Last gear of a servo, fixed on its brass output shaft; 30,000 a year. It also carries the travel stop. Heights are from the wheel's lower face, in mm.

It is driven by a hardened pinion of 9 teeth, module 0.4, profile shift 0.5, at 7.0 centres, with teeth from −0.3 to 3.1. The ratio is 26:9. Another wheel turns just below −0.3.

The shaft's seat is 4.016 across with a flat 1.508 from the axis, and ends at a shoulder at 4.65. There the wheel must bear on the inner ring of a ball bearing, 5.8 across, and touch nothing else of it.

A spring pin 1.2 × 4 must stand out radially on the flat's side, centred at 3.65, with its tip 5.5 from the axis. Behind it the shaft's flat has a recess 1.4 across and 0.3 deep, which takes the inner end of a long pin.

Peak torque is 0.88 N·m.

At peak the teeth carry 0.88 / 0.0052 = 169 N. With the 9-tooth pinion, contact stress on a 3 mm face is about 2,170 MPa. Only a hardened flank takes that, so the wheel is 16MnCr5, hobbed and case-hardened. The 26 teeth have a profile shift of −0.5, which balances the pinion's and keeps the 7.0 centres.

Above the teeth is a hub 8.6 across. That is less than the 9.0 root circle, so the hob runs clear over it. The hub gives the spring pin 2.8 of grip, and its hole passes 0.05 above the teeth.

The bore is a D, 4.0 across with its flat at 1.5: a press fit of 0.016 holds the wheel, and the flat drives and clocks it. The wheel is hobbed on that bore, so the teeth run true to it.

At the top, a step 5.7 across and 0.1 high touches only the bearing's inner ring.

CAD program (build123d, mm):

```python
"""Output wheel."""

import math
from collections import namedtuple
from build123d import *

ROOF = 26.55
DECK = 17.8
Gear = namedtuple("Gear", "module teeth shift tip backlash", defaults=[0.015])
PRESSURE_ANGLE = 20
MIDDLE_PINION = Gear(0.3, 11, 0.55, 4.19)
MIDDLE_WHEEL = Gear(0.3, 35, -0.2, 10.9)
OUTPUT_WHEEL = Gear(0.4, 26, -0.5, 10.8)
CompoundGear = namedtuple("CompoundGear", "pinion wheel bore seat_d collar_d collar wheel_w pinion_w nose")
GEAR_3 = CompoundGear(MIDDLE_PINION, MIDDLE_WHEEL, 2.025, 3.6, 2.7, 0.75, 0.8, 1.85, 0)
LEAD_IN = 0.1
END_PLAY = 0.05  # under and over each gear; with all float taken up, wheels that overlap stay 0.15 apart or more
NECK_D = 5
WHEEL_W = 3
HUB_D = 8.6
HUB_BORE = 4
HUB_FLAT = 1.5
HUB_CHAMFER = 0.15
HUB_STEP_D, HUB_STEP = 5.7, 0.1  # bears on the inner ring only
STOP_PIN_D = 1.2
STOP_PIN_Z = 25.55
WASHER_T = 0.2
DRIVE_COLLAR = 0.4
Bearing = namedtuple("Bearing", "bore outside width z")
UPPER_BEARING = Bearing(NECK_D, 9, 2.5, ROOF)  # MR95 on a k5 neck: static rating 170 N, against 134 at the rated torque and 171 at the peak
UP = (Align.CENTER, Align.CENTER, Align.MIN)


def polar(radius, degrees):
    return radius * math.cos(math.radians(degrees)), radius * math.sin(math.radians(degrees))


def level(z):
    return Plane.XY.offset(z)


def d_shape(diameter, flat, z=0):
    """A circle with a flat on +x, this far from the axis."""
    with BuildSketch(level(z)) as outline:
        Circle(diameter / 2)
        with Locations((flat, 0)):
            Rectangle(diameter, diameter, align=(Align.MIN, Align.CENTER), mode=Mode.SUBTRACT)
    return outline.sketch


def root_radius(gear):
    return gear.module * (gear.teeth / 2 - 1.25 + gear.shift)


def base_radius(gear):
    return gear.module * gear.teeth / 2 * math.cos(math.radians(PRESSURE_ANGLE))


def half_tooth(gear, radius):
    """Half the angle that an involute tooth fills at this radius, in degrees."""
    pitch, here = math.radians(PRESSURE_ANGLE), math.acos(min(1, base_radius(gear) / radius))
    thickness = gear.module * (math.pi / 2 + 2 * gear.shift * math.tan(pitch)) - gear.backlash
    return math.degrees(thickness / (gear.module * gear.teeth) + math.tan(pitch) - pitch - math.tan(here) + here)


def teeth(gear):
    """A spur gear's outline, with a tooth on +x."""
    root, tip, step = root_radius(gear), gear.tip / 2, 360 / gear.teeth
    foot = max(root, base_radius(gear))
    at_foot, at_tip = half_tooth(gear, foot), half_tooth(gear, tip)
    with BuildLine() as tooth:
        for side in (-1, 1):
            ThreePointArc(*[polar(r, side * half_tooth(gear, r)) for r in (foot, (foot + tip) / 2, tip)])
            if foot > root:
                Line(polar(root, side * at_foot), polar(foot, side * at_foot))
        ThreePointArc(*[polar(tip, a) for a in (-at_tip, 0, at_tip)])
        ThreePointArc(*[polar(root, a) for a in (at_foot, step / 2, step - at_foot)])
    with BuildSketch() as outline:
        make_face([edge.rotate(Axis.Z, k * step) for k in range(gear.teeth) for edge in tooth.edges()])
    return outline.sketch


def height(gear):
    return gear.collar + gear.wheel_w + gear.pinion_w + gear.nose


GEAR_3_Z = DECK + DRIVE_COLLAR + END_PLAY
WHEEL_Z = GEAR_3_Z + height(GEAR_3) + END_PLAY + WASHER_T

top = UPPER_BEARING.z - WHEEL_Z
with BuildPart() as wheel:
    extrude(teeth(OUTPUT_WHEEL), WHEEL_W)
    Cylinder(HUB_D / 2, top - HUB_STEP, align=UP)
    Cylinder(HUB_STEP_D / 2, top, align=UP)
    extrude(d_shape(HUB_BORE, HUB_FLAT), top, mode=Mode.SUBTRACT)
    with Locations((0, 0, top)):
        CounterSinkHole(HUB_FLAT - LEAD_IN, HUB_BORE / 2 + HUB_CHAMFER, counter_sink_angle=90)
    with Locations((0, 0, STOP_PIN_Z - WHEEL_Z)):
        Cylinder(STOP_PIN_D / 2, HUB_D, rotation=(0, 90, 0), align=UP, mode=Mode.SUBTRACT)

result = wheel.part
```
